A power-off brake in a robot joint pulls a flat armature against its poles. The armature hangs on a flat spring, and this part ties that spring to the motor shaft. Stations run rearward from the spring's mounting face.

- Shaft: 40 mm, with a round-ended key, 3 wide and 8 long, that stands 1.2 mm proud. A shim against the shaft's shoulder ends at −7; the part is clamped between it and a washer, 43 mm across, at 3.
- Spring: ring 54 to 72 mm across, four M2.5 countersunk screws on a 63 mm circle, reaching 3 mm past the mounting face.
- Brake poles and armature in front: 52 mm bore.
- Still parts around: 76 mm bore outside, a wall at 4 behind.
- A magnetic encoder sits 9.5 mm behind the face and should see little of the brake's field.
- Torque 4 N m, speed 2,930 rpm.

We need 1,000 a year.

The encoder behind decides the material: mild steel S235 leads the brake's stray field aside, where aluminium would let it pass. Zinc plating keeps off rust.

The part is a plain turned flange with a hub. Bore, spring face and the hub's front end are cut in one clamping. The bore slides on the shaft with a little play, so it is the hub's end, clamped against the shim, that holds the armature square to the shaft. The flange is 74 mm across, 1 mm clear of the bore around it, and 3 mm thick. That gives the M2.5 screws their full 3 mm of thread and stays 1 mm off the wall behind.

The hub reaches 7 mm forward to the shim. At 48 mm it clears the brake's bore by 2 mm all round.

The keyway is broached right through and leaves 2.6 mm of hub above it. 4 N m at 20 mm radius is 200 N; on 5 × 1.2 mm of key that is 33 MPa, low for this steel.

The model, in CadQuery:

```python
"""Brake disc. Carries the armature's spring, and shields the encoder from the brake's field."""

import cadquery as cq

EDGE = 0.3
LEAD = 0.5
BOND = 0.02
KEY_W = 3
KEY_SUNK = 1.8
END_BEARING = (40, 50, 6, 2.8, 24)  # ball bearing 6708ZZ, behind the washer on the same shaft; only its 40 mm bore is used here
BRAKE_D = 74
SPRING_PCD = 63
DISC_T, DISC_HUB_D, DISC_HUB_L = 3, 48, 7

KEYWAY = KEY_W - KEY_SUNK + 0.2  # depth in a hub

DISC_BORE = END_BEARING[0] + BOND  # slides over the shaft

hub = (
    cq.Workplane("XY")
    .circle(DISC_HUB_D / 2)
    .extrude(-DISC_HUB_L)
    .faces("<Z").edges().chamfer(EDGE)
)

disc = (
    cq.Workplane("XY")
    .circle(BRAKE_D / 2)
    .extrude(DISC_T)
    .edges("%CIRCLE").chamfer(EDGE)
    .union(hub)
    .faces(">Z").workplane(origin=(0, 0, 0))
    .hole(DISC_BORE)
)
disc = disc.faces("<Z").edges(cq.selectors.RadiusNthSelector(0)).chamfer(LEAD)
disc = disc.faces(">Z").edges(cq.selectors.RadiusNthSelector(0)).chamfer(EDGE)

disc = (
    disc.faces(">Z").workplane(origin=(0, 0, 0))
    .polarArray(SPRING_PCD / 2, 45, 360, 4)
    .hole(2.5)
)

keyway = cq.Workplane("XY").box(2 * KEYWAY, KEY_W, 60).translate((END_BEARING[0] / 2, 0, 0))

result = disc.cut(keyway)
```
